We need a lid for the opening under a robot arm's cast base; 400 a year. It keeps coolant and chips out and comes off for service. It carries no weight.

Datum is the base's vertical axis, x forward. The lid lies in a recess 6.5 mm deep in the mounting face: a 196 mm circle, joined to a bay 106 mm wide that runs back to x = -122 with 10.5 mm corners. A rubber gasket on the recess floor is 1.2 mm thick once squeezed. The casting has 17 M4 threads. Thirteen are on a 186 mm circle, every 24° from the front, leaving out the two nearest the rear. The others are at (-115.5, ±46.5) and (-117, ±15.5).

Nothing may stand below the mounting face, or the arm will rock on its pedestal.

The depth budget sets the thickness. Of the 6.5 mm recess the gasket takes 1.2 and an M4 button head 2.2. A 2.5 mm plate leaves the heads 0.6 mm inside the mounting face; 3 mm would leave only 0.1, too little for paint and tolerance.

I use DC01 steel, because the plate has to press evenly on rubber between screws up to 41 mm apart, and steel is about three times as stiff as aluminium at the same thickness. It is flat, so laser cutting makes the outline and all 17 holes in one go, with no tool to pay for. Powder coat keeps coolant off the steel.

The outline follows the recess 0.5 mm inside it: a 195 mm circle with a bay 105 mm wide and 10 mm corners. That gap takes up the coating and the casting's milling tolerance. The holes are 4.5 mm, so all the screws start easily.

The model, in build123d:

```python
"""Bottom plate."""

from math import cos, radians, sin
from build123d import *

POCKET_R = 10.5
PLATE_SEAM = 1.2
CLEAR = {3: 3.4, 4: 4.5, 5: 5.5, 6: 6.6, 8: 9, 10: 11, 12: 13.5}
HATCH_D = 176
HATCH_LID_D = 196
HATCH_DEPTH = 6.5
TAIL_X, TAIL_W, HATCH_LEDGE = -112, 86, 10  # rear end and width of the opening's bay; ledge round the opening
PLATE_T = 2.5
HATCH_SCREWS = 15
TAIL_SCREWS = ((-115.5, 46.5), (-117, 15.5))


def circle(plane, pcd, count, z=0, start=None):
    """The points of a bolt circle; the first lies start degrees from the plane's x, or half a pitch if no start is given."""
    turns = [radians((180 / count if start is None else start) + 360 * k / count) for k in range(count)]
    return [plane.from_local_coords((pcd / 2 * cos(t), pcd / 2 * sin(t), z)) for t in turns]


HATCH_SCREW_Z = HATCH_DEPTH - PLATE_SEAM - PLATE_T
HATCH_SPOTS = [*(p for p in circle(Plane.XY, HATCH_D + HATCH_LEDGE, HATCH_SCREWS, HATCH_SCREW_Z, 0) if p.X > -HATCH_D / 2),
               *(Vector(x, side * y, HATCH_SCREW_Z) for x, y in TAIL_SCREWS for side in (1, -1))]


def hatch_outline(inset):
    with BuildSketch() as outline:
        Circle(HATCH_LID_D / 2 - inset)
        with Locations((TAIL_X - HATCH_LEDGE + 50, 0)):
            RectangleRounded(100 - 2 * inset, TAIL_W + 2 * (HATCH_LEDGE - inset), max(POCKET_R - inset, 2))
    return outline.sketch


with BuildPart() as plate:
    with BuildSketch():
        add(hatch_outline(0.5))
        with Locations([(p.X, p.Y) for p in HATCH_SPOTS]):
            Circle(CLEAR[4] / 2, mode=Mode.SUBTRACT)
    extrude(amount=PLATE_T)

result = plate.part
```
